- Front end of a laser head's case; it also carries the hand-turned beam shutter. Needed: 2,000 a year.
- Datum: x from the centre plane, y forward from the base's front face, z up from the stage.
- Base: M3 threads at x ±30, z 22.2, which locate the panel.
- Covers: outline 101.4 x 111.9 mm about z 69.85, ending at y -1. Tabs reach y 1, with M3 nuts at x ±43.5, z 117.5. On the lower tabs, at z 22.2, 5.6 mm screw heads reach y 3.8.
- Two rails, 9.5 mm wide, stand 1.2 mm outside the covers at top and bottom and end at y 0.5.
- Beam: 6 mm across at x 0, z 79.5, with at least 0.5 mm clear all round.
- Shutter: 43.4 mm turret on a 6.4 mm hub, axis at z 68, turned with up to 0.3 N m. An M4 x 9 ball plunger at z 51 presses on it with up to 9 N.
- Wiped with damp cloths; case below 60 °C.

One moulding in flame-retardant PC-ABS closes the case and forms the shutter's bearing. Its wall is 2 mm, with a rim 5 mm deep that laps the covers with 0.5 mm of play all round. Pockets in the rim take the rail ends.

The bearing is a 6.5 mm hole, 10 mm long, in a boss. Its 0.1 mm of play lets the turret's rim tilt by 0.1 × 21.7 / 10 = 0.2 mm. In the bare 2 mm wall the play would allow five times that. A second boss gives the plunger its full 9 mm of thread. Both holes are drilled after moulding.

The beam hole is 9 mm, which leaves 1.5 mm round a centred beam.

Countersunk screws at x ±30 centre the panel on the base. The upper screws have 4 mm holes, so they do not fight that location. Two 7 mm holes clear the screw heads on the lower tabs, which would otherwise hit the wall.

The part in build123d (millimetres):

```python
"""Front panel."""

import math
from build123d import *

CASE_L, CASE_W, CASE_LOW, CASE_TOP, CASE_R = 325.2, 106.4, 11.4, 128.3, 6.5
CASE_H, CASE_Z = CASE_TOP - CASE_LOW, (CASE_TOP + CASE_LOW) / 2
BEAM_Z = 79.5
WALL, PANEL_D, DRAFT = 2, 5, 1
COVER_INSET = 2.5
COVER_T = 1
COVER_LOW = CASE_LOW + COVER_INSET
COVER_TOP = CASE_TOP - COVER_INSET
SCREW_X, SCREW_Z = 43.5, 117.5
FRONT_LUG_X, FRONT_LUG_Z = 30, 2 * CASE_Z - SCREW_Z
RAIL_W = 9.5
RAIL_LIP = 1.2
RAIL_PLAY = 0.2
SHELF_END = CASE_L - WALL - COVER_T
TURRET_Z = 68
PORT_D = 8
BEARING_D = 6.5
BEARING_L = 10
DETENT_R = 17
PLUNGER_L = 9
UP = (Align.CENTER, Align.CENTER, Align.MIN)
CUT = Mode.SUBTRACT


def peg(d, root, tip, draft=DRAFT, mode=Mode.ADD):
    """A drafted boss or cored hole, d across at its root."""
    radii = (d / 2, d / 2 - abs(tip - root) * math.tan(math.radians(draft)))
    with Locations((0, 0, min(root, tip))):
        Cone(*(radii if tip > root else radii[::-1]), abs(tip - root), align=UP, mode=mode)


def blend(builder, z, r=0.5):
    """Rounds the edges that the last feature left at a height."""
    fillet(builder.edges(Select.LAST).filter_by_position(Axis.Z, z - 0.01, z + 0.01), r)


def panel_shell(*rail_zs):
    """The face is z = 0, and y is the height over the mounting plane."""
    with BuildPart() as shell:
        with BuildSketch(Plane.XY.offset(-PANEL_D)), Locations((0, CASE_Z)):
            RectangleRounded(CASE_W, CASE_H, CASE_R)
        extrude(amount=PANEL_D, taper=DRAFT)
        fillet(shell.edges().group_by(Axis.Z)[-1], 1)
        with BuildSketch(Plane.XY.offset(-PANEL_D)), Locations((0, CASE_Z)):
            RectangleRounded(CASE_W - 2 * WALL, CASE_H - 2 * WALL, CASE_R - COVER_INSET)
        extrude(amount=PANEL_D - WALL, taper=DRAFT, mode=CUT)
        fillet(shell.edges(Select.LAST).group_by(Axis.Z)[-1], 0.5)
        with BuildSketch(Plane.XY.offset(-PANEL_D)), Locations(*[(0, z) for z in rail_zs]):
            RectangleRounded(RAIL_W + 2 * RAIL_PLAY, 2 * (RAIL_LIP + RAIL_PLAY), 0.4)
        extrude(amount=PANEL_D - WALL, taper=DRAFT, mode=CUT)
    return shell.part


with BuildPart() as panel:
    add(panel_shell(COVER_TOP, COVER_LOW))
    with Locations((-SCREW_X, SCREW_Z), (SCREW_X, SCREW_Z)):
        Hole(2)
    with Locations((-SCREW_X, FRONT_LUG_Z), (SCREW_X, FRONT_LUG_Z)):  # room for the heads of the covers' earthing screws
        Hole(3.5)
    with Locations((-FRONT_LUG_X, FRONT_LUG_Z), (FRONT_LUG_X, FRONT_LUG_Z)):  # these centre the panel on the base
        peg(8, -WALL, SHELF_END - CASE_L)
        blend(panel, -WALL)
        CounterSinkHole(1.6, 3.4, counter_sink_angle=90)
    with Locations((0, BEAM_Z)):
        Hole(PORT_D / 2 + 0.5)
    with Locations((0, TURRET_Z)):
        peg(BEARING_D + 3.5, -WALL, -BEARING_L)
        blend(panel, -WALL)
        Hole(BEARING_D / 2)
    with Locations((0, TURRET_Z - DETENT_R)):
        peg(7.5, -WALL, -PLUNGER_L)
        blend(panel, -WALL)
        Hole(2)

result = panel.part
```
